Job: the visible skin over the first segment of a prosthetic finger, on its back and both sides. The palm side stays open for the mechanism.

Underneath is a stainless channel. Its two axles are 42 mm apart; measure from the knuckle axle, with height positive toward the palm. The channel is 13.4 mm wide at both ends and narrows to 11.6 mm between 11.5 and 25 mm. Its back face lies at -4.7 mm, with 2 mm corners. The knuckle stands inside its first end, 8 mm wide, with a round nose that reaches 10.6 mm from the axle; the channel turns on it through 90°. On each side, at both axles, a screw head 5 mm across stands 1.2 mm proud. It must stay reachable and must not catch on clothing.

A 2.5 mm driving pin slides in a curved slot from (12, 8.5) through (16, 7.4) to (19.4, 4.8). The pin and the four screws are put in from the side after your part is on. Neighbouring fingers leave 18 mm of width. Expect knocks, sweat and hand cream. 2,000 a year.

I mould this cover in PC-ABS, which takes knocks and comes out of the tool with a finished surface. The shape is a trough that follows the channel's waist, with a gap for adhesive of 0.1 mm at the back, which grows to 0.27 mm at the highest palm edge.

The side walls are 1.25 mm thick at the back and thin slightly toward the palm. With the gap, that puts the surface 1.35 mm off the steel, so the 1.2 mm screw heads lie 0.15 mm below it. Round holes of 5.2 mm surround the heads; they leave the screws free, and also locate the cover if the two screws of the far axle go in before the glue sets. A curved slot 3.3 mm wide follows the one in the channel, so that the driving pin can be pushed in from outside.

The widest point is 16.1 mm, within the 18 mm available. The back is slightly crowned and has a round arch cut into its knuckle end. Across the knuckle's 8 mm the arch's edge stays at least 11.7 mm from the axle, so it passes the 10.6 mm nose with 1.1 mm to spare as the finger bends.

Holes and slot face sideways, so the tool has two side halves that form them as it closes. A slide forms the trough, and the inner walls open by about 0.6° to let it out.

CAD program (CadQuery, mm):

```python
"""Long proximal cover."""

import math
import cadquery as cq

DRAFT = 1
LONG = 42
DRIVE_PIN = (12, 8.5)
CROSS_PIN_D = 2.5
FRAME_IN, FRAME_WAIST, FRAME_T, WEB_Z, WEB_T = 5.1, 0.9, 1.6, -3.4, 1.3
FRAME_OUT = FRAME_IN + FRAME_T
COVER_GAP, COVER_T, COVER_ARCH, EAR_R, LOBE_R = 0.1, 1.25, (7.4, 10.4), 4.1, 3.1
FOLD_SLOT, FOLD_SLOT_W = [DRIVE_PIN, (16, 7.4), (19.4, 4.8)], CROSS_PIN_D + 0.3
AXLE_HEAD = (5, 1.2)


def belt(plane, circles):
    """The outline of a belt laid anticlockwise round circles (x, y, r) on a workplane; a negative radius is a hollow."""
    rings = [(cq.Vector(x, y), r) for x, y, r in circles]
    spans = []
    for (a, ra), (b, rb) in zip(rings, rings[1:] + rings[:1]):
        way = math.atan2((b - a).y, (b - a).x) - math.asin((rb - ra) / (b - a).Length)
        out = cq.Vector(math.sin(way), -math.cos(way))
        spans.append((a + out * ra, b + out * rb))
    outline = plane.moveTo(spans[0][0].x, spans[0][0].y)
    for (_, end), (following, _) in zip(spans, spans[1:] + spans[:1]):
        outline = outline.lineTo(end.x, end.y).tangentArcPoint((following.x, following.y), relative=False)
    return outline.wire()


def corners(points, radius=0.3):
    """The circles that round an anticlockwise polygon; a third number is that corner's own radius."""
    circles = []
    for before, here, after in zip(points[-1:] + points, points, points[1:] + points[:1]):
        at, r = cq.Vector(*here[:2]), here[2] if len(here) > 2 else radius
        u, v = (cq.Vector(*before[:2]) - at).normalized(), (cq.Vector(*after[:2]) - at).normalized()
        centre = at + (u + v).normalized() * (r / math.sin(math.acos(u.dot(v)) / 2))
        circles.append((centre.x, centre.y, math.copysign(r, v.cross(u).z)))
    return circles


def steps(start, end, count):
    return [start + (end - start) * k / count for k in range(count + 1)]


def waist(length, x):
    """How far each side is drawn in at x, eased in and out."""
    t = min(max(min((x - 4.5) / 7, (length - 8.5 - x) / 8.5), 0), 1)
    return FRAME_WAIST * t * t * (3 - 2 * t)


def channel(length, half, floor, radius, lean=0, crown=0):
    """A waisted trough along a proximal segment, open toward the palm."""
    wires = []
    for x in steps(-6, length + 6, 24):
        w = half - waist(length, x)
        keel = [(0, floor - crown, 12)] if crown else []
        outline = corners([(-w, floor, radius), *keel, (w, floor, radius), (w + lean, 30), (-w - lean, 30)])
        wires.append(belt(cq.Workplane("YZ").workplane(offset=x), outline).val())
    return cq.Solid.makeLoft(wires)


def proximal_rail(length):
    """The palm-side edge of a proximal segment, from the middle joint back over the slot's lobe."""
    return [(length - 2, EAR_R + 14.1, -14), (13, 1, 10.4), (*DRIVE_PIN, LOBE_R), (DRIVE_PIN[0] - LOBE_R - 1.2, EAR_R + 1.1, -1.1)]


def fold_slot(width):
    path = [cq.Vector(*point) for point in FOLD_SLOT]
    arc = cq.Edge.makeThreePointArc(*path)
    centre, grow = arc.arcCenter(), width / 2 / arc.radius()
    outer = [centre + (p - centre) * (1 + grow) for p in path]
    inner = [centre + (p - centre) * (1 - grow) for p in path]
    return (
        cq.Workplane("XZ")
        .moveTo(outer[0].x, outer[0].y)
        .threePointArc(outer[1], outer[2])
        .tangentArcPoint(inner[2], relative=False)
        .threePointArc(inner[1], inner[0])
        .tangentArcPoint(outer[0], relative=False)
        .wire()
    )


def make_proximal_cover(length):
    half, floor = FRAME_OUT + COVER_GAP, WEB_Z - WEB_T - COVER_GAP
    rail = [(x, z, r - 0.15) for x, z, r in proximal_rail(length)]
    profile = [(0, 0, EAR_R - 0.1), (8.4, -6, -2), (11.4, -8, 0.9), (length - 7.3, -8, 0.9), (length - 4.8, -5.5, -1.5), (length, 0, EAR_R - 0.1), *rail]
    axle_heads = cq.Workplane("XZ").pushPoints([(0, 0), (length, 0)]).circle(AXLE_HEAD[0] / 2 + 0.1).extrude(12, both=True)
    arch_x, arch_d = COVER_ARCH
    arch = cq.Solid.makeCone(
        arch_d / 2, arch_d / 2 - 6 * math.tan(math.radians(DRAFT)), 6, cq.Vector(arch_x, 0, floor + 3), cq.Vector(0, 0, -1)
    )
    return (
        belt(cq.Workplane("XZ"), profile)
        .extrude(10, both=True)
        .cut(fold_slot(FOLD_SLOT_W + 0.5).extrude(12, both=True))
        .cut(axle_heads)
        .intersect(cq.Workplane(obj=channel(length, half + COVER_T, floor - COVER_T + 0.1, 3.5, crown=0.5)))
        .cut(cq.Workplane(obj=channel(length, half, floor, 2.1, lean=0.36)))
        .cut(cq.Workplane(obj=arch))
    )


result = make_proximal_cover(LONG)
```
